The mist filter of a vacuum pump is changed through an opening in its oil tank. This part closes the opening, backs the filter's spring and carries the exhaust connection. Datum: the filter's axis on the joint face; positions are sideways, then up.
- Tank: 58 mm mouth on the axis. Flat pad 89 × 80.5 mm, centred at (7, 6). M6 tapped holes, 14 mm deep, at (42, 37), (42, −25), (−28, 37) and (−28, −25). A flat gasket lies between.
- Spring: 31 mm inside, 36 mm outside, on the axis. Its end must sit 2 mm beyond the joint face and stay centred. It pushes with 43 N, and 47 N when the filter lifts.
- Exhaust: female G3/4 on the axis, facing out.
- Clean exhaust air with traces of oil, up to 80 °C.
- Users remove it every 2,000 hours.
- 3,000 a year.

With under 50 N on it, the cover only has to stay flat on its gasket and hold a pipe thread. Aluminium A356 is light and does not rust in damp exhaust air, and 3,000 a year justify a permanent die.

The plate is 88 × 80 mm with 8 mm corners and 6.5 mm thick. That is too thin for G3/4, so a 38 mm boss brings the middle to 11 mm, about six threads, with over 5 mm of metal round them, except the innermost, which has only 1.8 mm between it and the spring's groove. Sides and boss have 3° draft.

On the inner face a groove from 30 to 38 mm diameter, 2 mm deep, keeps the spring centred and off the thread's edge. It lies under the boss, so about 9 mm of metal is left behind it.

Four M6 countersunk screws hold the cover. Their heads finish flush, so nothing stands round the exhaust fitting. Faces, groove, thread and screw seats are machined; the rest of the outside is left as cast and painted.

The part in CadQuery (millimetres):

```python
"""Exhaust cover.

The filter's axis is at x = -113, y = 22, not at the origin. The inner face lies at z = 0 and the boss points to +z;
seen from outside, x runs to the right and y up.
"""

from math import radians, tan
import cadquery as cq

CLEAR_M6 = 6.6
EXHAUST_TAP = (26.441, 1.814, 15)  # ISO 228 G3/4
PARTING = -113
FILTER_AT = (PARTING, 22)
COVER_AT, COVER_W, COVER_H, COVER_R, COVER_T, EXHAUST_D, EXHAUST_H = (-106, 28), 88, 80, 8, 6.5, 38, 11
COVER_SINK = 13.5
COVER_SCREWS = [(COVER_AT[0] + u, COVER_AT[1] + v) for u in (-35, 35) for v in (-31, 31)]
KEEPER_GROOVE = (30, 4, 2)  # inside, width, depth
DRAFT = 3


def ring_groove(centre, inside, width, depth):
    """The ring that a groove takes out of the underside."""
    return (
        cq.Workplane("XY", origin=(*centre, 0))
        .circle(inside / 2 + width)
        .circle(inside / 2)
        .extrude(depth)
    )


def cover_casting():
    # the nominal outline lies 1 mm below the underside
    inset = tan(radians(DRAFT))
    outline = (
        cq.Sketch()
        .rect(COVER_W - 2 * inset, COVER_H - 2 * inset)
        .vertices()
        .fillet(COVER_R - inset)
    )
    return (
        cq.Workplane("XY", origin=(*COVER_AT, 0))
        .placeSketch(outline)
        .extrude(COVER_T, taper=DRAFT)
        .copyWorkplane(cq.Workplane("XY", origin=(*FILTER_AT, COVER_T)))
        .circle(EXHAUST_D / 2)
        .extrude(EXHAUST_H - COVER_T, taper=DRAFT)
        .edges()
        .filter(lambda e: abs(e.Center().z - COVER_T) < 0.01)
        .fillet(1.5)
    )


exhaust_bore = cq.Workplane("XY", origin=(*FILTER_AT, 0)).circle(EXHAUST_TAP[0] / 2).extrude(EXHAUST_H)

cover = (
    cover_casting()
    .cut(exhaust_bore)
    .cut(ring_groove(FILTER_AT, *KEEPER_GROOVE))
    .copyWorkplane(cq.Workplane("XY", origin=(0, 0, COVER_T)))
    .pushPoints(COVER_SCREWS)
    .cskHole(CLEAR_M6, COVER_SINK, 90)
)

result = cover
```
